Please design the seal where a 7 mm power lead passes through the wall of a motor's metal hood. Oil and coolant splash the outside.

The hole is 8.5 in diameter and about 6.5 long, measured from its front face. The flat ring around it in front is 11.5 across. Behind the wall the hood's roof lies level with the top of the hole, so nothing may stand out upwards there. To the sides there is 8 from the lead's axis, and below it 7. The clamp that holds the lead begins 1.5 behind the wall, so this part takes no pull, but it must stay in the hole while the hood is slid along the lead. It goes in from the front. We need 10,000 a year.

The seal must grip the lead and fill the hole at once, and it must pass through the hole to get behind the wall. That asks for a soft moulding, in NBR because of the oil.

The sleeve is 8.7 mm outside and 6.7 mm inside, a wall of 1.0 mm. Between the hole and the lead there is only 0.75 mm, so the wall is squeezed by a quarter. A 10.5 mm lip, 1.5 mm thick, lies on the front face and stays inside the 11.5 mm ring.

Behind the wall a flange keeps the bush from coming out. It is 12 mm wide and reaches 5.25 mm below the axis, but on top it is flush with the sleeve, because the roof is there. Its 1.2 mm thickness fits in the 1.5 mm before the clamp.

CAD program (build123d, mm):

```python
"""Power bush. A grommet: its lip lies against the hood's nozzle at z = 0, and its flange behind the hood's wall; x points up."""

import math
from build123d import *

INNER_DRAFT = 3
HOOD_WALL = 1.7
NOZZLE_L = 4.5
NOZZLE_Z = 7
BUSH_LIP_D = 10.5
BUSH_LIP_T = 1.5
BUSH_OD, BUSH_BORE, BUSH_FLANGE_W, BUSH_FLANGE_T = 8.7, 6.7, 12, 1.2  # its wall is squeezed by a quarter between nozzle and lead


def lean(depth, angle):
    return abs(depth) * math.tan(math.radians(angle))


def half_section(*corners):
    """Half of a round piece's section, as (radius, z) corners."""
    with BuildSketch(Plane.XZ) as section:
        Polygon(*corners, align=None)
    return section.sketch


bore, sleeve, length = BUSH_BORE / 2, BUSH_OD / 2, NOZZLE_L + HOOD_WALL + lean(NOZZLE_Z, INNER_DRAFT)
with BuildPart() as bush:
    revolve(half_section((0, BUSH_LIP_T), (BUSH_LIP_D / 2 - 0.6, BUSH_LIP_T), (BUSH_LIP_D / 2, BUSH_LIP_T - 0.6), (BUSH_LIP_D / 2, 0), (sleeve, 0), (sleeve, -length), (0, -length)))
    with BuildSketch(Plane.XY.offset(-length)):
        with Locations((sleeve, 0)):
            RectangleRounded(sleeve + BUSH_LIP_D / 2, BUSH_FLANGE_W, 2, align=(Align.MAX, Align.CENTER))
    extrude(amount=-BUSH_FLANGE_T)
    Hole(bore)

result = bush.part
```
